Three needle bars lie across the inlet of a fan unit to discharge dust. We need the earthed outer body of such a bar; at 1,500 units a year that makes 4,500.

Positions are from the bar's middle and axis. A brass conductor, 4 mm thick and at 4 kV, lies on the axis and needs 3.5 mm of cast epoxy all round. Nine needles leave it downward at a pitch of 38 mm, the fifth at the middle. A feed pin leaves upward at 174 mm to one side. Each passes through an alumina bush of 6 mm diameter. Both ends are closed by pressed-in plugs with 12.04 mm spigots, 11 mm long, and heads 3 mm thick. Over the heads the bar measures 433.18 mm.

It hangs by its ends in air at 0 to 40 °C. A hand brushing the needles may press on it with 50 N. Keep it slim, since it stands in the airflow.

The body has to be earthed metal with a round bore, so I start from stock 6063 tube, 14 x 1.5 mm, sawn to 427.18 mm. The 11 mm bore leaves exactly the 3.5 mm of epoxy round the conductor, or 4 / 3.5 = 1.1 kV/mm on average.

Both ends are reamed to 12 mm, 12 mm deep. The reamed seat gives the plugs a true press fit of 0.04 mm, which the drawn bore would not, and it leaves 1 mm of wall and 1 mm of depth to spare.

Nine holes of 6.1 mm go through the lower wall and one through the upper, each through one wall only. They let the 6 mm bushes slide in before the epoxy is poured.

The weakest place is the middle needle hole, where the second moment falls to about 750 mm⁴. With 50 N there it sees 50 x 433 / 4 x 7.5 / 750 = 54 MPa, against a yield of about 170.

The part in CadQuery (millimetres):

```python
"""Bar tube."""

import cadquery as cq

THIN = 0.91
FRAME = 435
TUBE_D = 14
TUBE_WALL = 1.5
LINK_X = -174
BUSH_D = 6
BUSH_PLAY = 0.1
SEAT_D = 12
SEAT_L = 12
PLUG_HEAD = 3
PINS = 9
PIN_PITCH = 38
SPAN = FRAME - 2 * THIN
TUBE_L = SPAN - 2 * PLUG_HEAD
PIN_X = [(k - PINS // 2) * PIN_PITCH for k in range(PINS)]


def drilled_tube(d, bore, length, hole, below, above):
    """Tube along x, with cross holes as far as its axis from below and from above."""
    tube = cq.Workplane("YZ").circle(d / 2).circle(bore / 2).extrude(length / 2, both=True)
    for places, depth in ((below, -d), (above, d)):
        drills = (
            cq.Workplane("XY")
            .pushPoints([(x, 0) for x in places])
            .circle(hole / 2)
            .extrude(depth)
        )
        tube = tube.cut(drills)
    return tube


tube = drilled_tube(TUBE_D, TUBE_D - 2 * TUBE_WALL, TUBE_L, BUSH_D + BUSH_PLAY, PIN_X, [LINK_X])
for end in (">X", "<X"):  # reamed seats of the end plugs
    tube = tube.faces(end).workplane(origin=(0, 0, 0)).hole(SEAT_D, SEAT_L)

result = tube
```
